The stationary base of a drone's outrunner motor carries the stator and the shaft's bearings. Heights are from the motor mount's top.

- Mount, 70 mm wide: a 29.1 mm locating bore, 1.7 mm deep. Four M4 x 10 screws come up through its 3 mm roof on a 50 mm circle, at 45 degrees to the arm.
- An 18 x 6 mm lead bush rises at radius 48 mm, 20 degrees from the arm's axis, its length tangential.
- Bearings: two 6901 (12 x 24 x 6 mm), 14 mm apart, the lower from -1.5 mm. Both go in from below.
- Stator: 82 mm bore, bonded from 10 to 24 mm. Its winding hangs down to 5.5 mm, outside radius 44.3 mm.
- The turning bell is at 28 mm, or 24.5 inside radius 7.8 mm; its magnet ring starts at 5 mm, outside radius 57.5 mm.
- Thrust is 145 N upward, torque 5.7 N m at peak.
- Cooling air must enter from below. Spray and rain are present.
- 1,200 a year.

Bearings and stator must share one axis, or the air gap varies. So I turn the base from 6061-T6, then hollow and pierce it on the mill.

A 29 mm tower holds both bearings with 2.5 mm of wall. Its foot stands 1.5 mm down into the mount's bore and centres the motor. At the top a 1.5 mm lip retains the upper bearing and takes the upward thrust.

The stator sits on a carrier 81.9 mm across with a 2 mm wall, against a step at 10 mm. Torque on the bond is slight: 5.7 N m at 41 mm radius is 139 N over some 3,500 mm2.

Four spokes, 10 mm wide and 7 mm high, join tower and carrier. They lie over the mount's screws and give all 7 mm of thread that the screws can reach. Of four curved slots at radius 48 mm, the two beside the mount let air in; another passes the lead bush.

The part in CadQuery (millimetres):

```python
"""Motor base."""

import math
import cadquery as cq

ARM_ANGLES = (45, 135, 225, 315)
SLIP = 0.1
LEAD_R = 48
BEARING_OD = 24
BEARING_W = 6
BEARING_SPAN = 14
PILOT_H = 1.5
TOWER_D = 29
LIP_D = 20.5
LIP_T = 1.5
BEARING_TOP = 2 * BEARING_W + BEARING_SPAN - PILOT_H
BASE_D, BASE_T, SPOKE_H, SPOKE_W, CARRIER_WALL, CARRIER_STEP = 112, 2.5, 7, 10, 2, 1.5
MOTOR_PCD, VENT_W, VENT_ANGLE = 50, 8, 56
STATOR_ID = 82
STACK_Z = 10
STACK_H = 14


def polar(radius, angle):
    return radius * math.cos(math.radians(angle)), radius * math.sin(math.radians(angle))


def square_of(pcd):
    """Four holes on the diagonals of a pitch circle."""
    return [polar(pcd / 2, a) for a in ARM_ANGLES]


def turned(outline):
    """A piece of revolution about z from its (radius, height) outline."""
    return cq.Workplane("XZ").polyline(outline).close().revolve(360, (0, 0, 0), (0, 1, 0))


TOWER_TOP = BEARING_TOP + LIP_T
STACK_TOP = STACK_Z + STACK_H
CARRIER_R = (STATOR_ID - SLIP) / 2
BASE_OUTSIDE = [(TOWER_D / 2, -PILOT_H), (TOWER_D / 2, 0), (BASE_D / 2, 0), (BASE_D / 2, BASE_T), (CARRIER_R + CARRIER_STEP, BASE_T), (CARRIER_R + CARRIER_STEP, STACK_Z),
                (CARRIER_R, STACK_Z), (CARRIER_R, STACK_TOP - 0.5), (CARRIER_R - 0.5, STACK_TOP), (TOWER_D / 2, STACK_TOP), (TOWER_D / 2, TOWER_TOP)]
BASE_BORE = [(LIP_D / 2, TOWER_TOP), (LIP_D / 2, BEARING_TOP), (BEARING_OD / 2, BEARING_TOP), (BEARING_OD / 2, 0.4 - PILOT_H), (BEARING_OD / 2 + 0.4, -PILOT_H)]

pocket = (
    cq.Workplane("XY", origin=(0, 0, SPOKE_H))
    .circle(CARRIER_R - CARRIER_WALL)
    .circle(TOWER_D / 2)
    .extrude(TOWER_TOP)
)

windows = (
    cq.Workplane("XY")
    .circle(CARRIER_R - CARRIER_WALL - 1)
    .circle(TOWER_D / 2 + 2)
    .extrude(SPOKE_H)
    .cut(cq.Workplane("XY").box(BASE_D, SPOKE_W, SPOKE_H, centered=(True, True, False)))
    .cut(cq.Workplane("XY").box(SPOKE_W, BASE_D, SPOKE_H, centered=(True, True, False)))
    .edges("|Z")
    .fillet(4)
    .rotate((0, 0, 0), (0, 0, 1), ARM_ANGLES[0])
)

vent_in, vent_out = LEAD_R - VENT_W / 2, LEAD_R + VENT_W / 2
vent = (
    cq.Workplane("XY")
    .moveTo(*polar(vent_in, -VENT_ANGLE / 2))
    .threePointArc((vent_in, 0), polar(vent_in, VENT_ANGLE / 2))
    .tangentArcPoint(polar(vent_out, VENT_ANGLE / 2), relative=False)
    .threePointArc((vent_out, 0), polar(vent_out, -VENT_ANGLE / 2))
    .tangentArcPoint(polar(vent_in, -VENT_ANGLE / 2), relative=False)
    .close()
    .extrude(SPOKE_H)
)

motor_holes = cq.Workplane("XY").pushPoints(square_of(MOTOR_PCD)).circle(2).extrude(SPOKE_H)

base = turned(BASE_OUTSIDE + BASE_BORE).cut(pocket).cut(windows).cut(motor_holes)
for angle in ARM_ANGLES:
    base = base.cut(vent.rotate((0, 0, 0), (0, 0, 1), angle + 45))

result = base
```
